Two small brackets, one on each side, hold the rear edge of a drone's plastic canopy to the deck. Design the bracket. Measure from the deck's top and from the upright plane where the canopy's inner pad rests.

- Deck: one M5 button-head screw from above, head 9.5 mm, 11.4 mm inboard of the plane.
- Canopy: one M4 screw from outside, 8.5 mm above the deck. It reaches 5.2 mm inboard of the plane, and goes in and out at every service, so the thread belongs in the bracket.
- From 11.8 mm above the deck upward, the tank is 12 mm inboard of the plane.
- The canopy weighs 0.6 kg. Allow 50 N on each bracket, in or out, from people handling it.
- Outdoors, with spray and rinsing water.
- 1,200 a year.

Two screws at right angles ask for an angle bracket. I extrude the L in 6061-T6, saw off 12 mm slices, and drill and tap them in a jig; anodising keeps the spray off the metal.

The upright leg is 4 mm thick, which gives the M4 screw between five and six turns, and 13 mm high. The foot is 3 mm thick and 18 mm long, so there is metal all round the deck screw. It stays well below the tank's edge.

The foot is the weaker leg. 50 N at 8.5 mm above the deck bends it with about 350 N mm; beside the screw's hole (12 − 5.5) × 3² / 6 = 9.8 mm³ remain, so the stress is 36 MPa, far below the yield of 240. The two screws also keep out of each other's way: the M5 head begins 6.6 mm inboard of the plane, and the canopy's screw ends at 5.2.

CAD program (CadQuery, mm):

```python
"""Canopy lug."""

import cadquery as cq

ARM_Z = 368
FRAME_H, DECK_T = 57, 3.04
FRAME_Z1 = ARM_Z + FRAME_H / 2
DECK_Z = FRAME_Z1 + DECK_T
CANOPY_SCREW_Z = 408
LUG, LUG_T, LUG_X, LUG_SCREW_X = (18, 12, 13), 4, 193.4, 182
CLEAR = {3: 3.4, 4: 4.5, 5: 5.5, 6: 6.6, 10: 11}


def lug_section():
    """The canopy's lug: its outer face on x = 0, standing on y = 0."""
    return cq.Workplane("XY").polyline([
        (0, 0),
        (0, LUG[2]),
        (-LUG_T, LUG[2]),
        (-LUG_T, LUG_T - 1),
        (-LUG[0], LUG_T - 1),
        (-LUG[0], 0),
    ]).close()


deck_hole = (
    cq.Workplane("XZ")
    .center(LUG_SCREW_X - LUG_X, 0)
    .circle(CLEAR[5] / 2)
    .extrude(-LUG_T)
)
canopy_hole = (
    cq.Workplane("YZ")
    .center(CANOPY_SCREW_Z - DECK_Z, 0)
    .circle(4 / 2)
    .extrude(-(LUG_T + 0.1))
)

lug = lug_section().extrude(LUG[1] / 2, both=True).cut(deck_hole).cut(canopy_hole)

result = lug
```
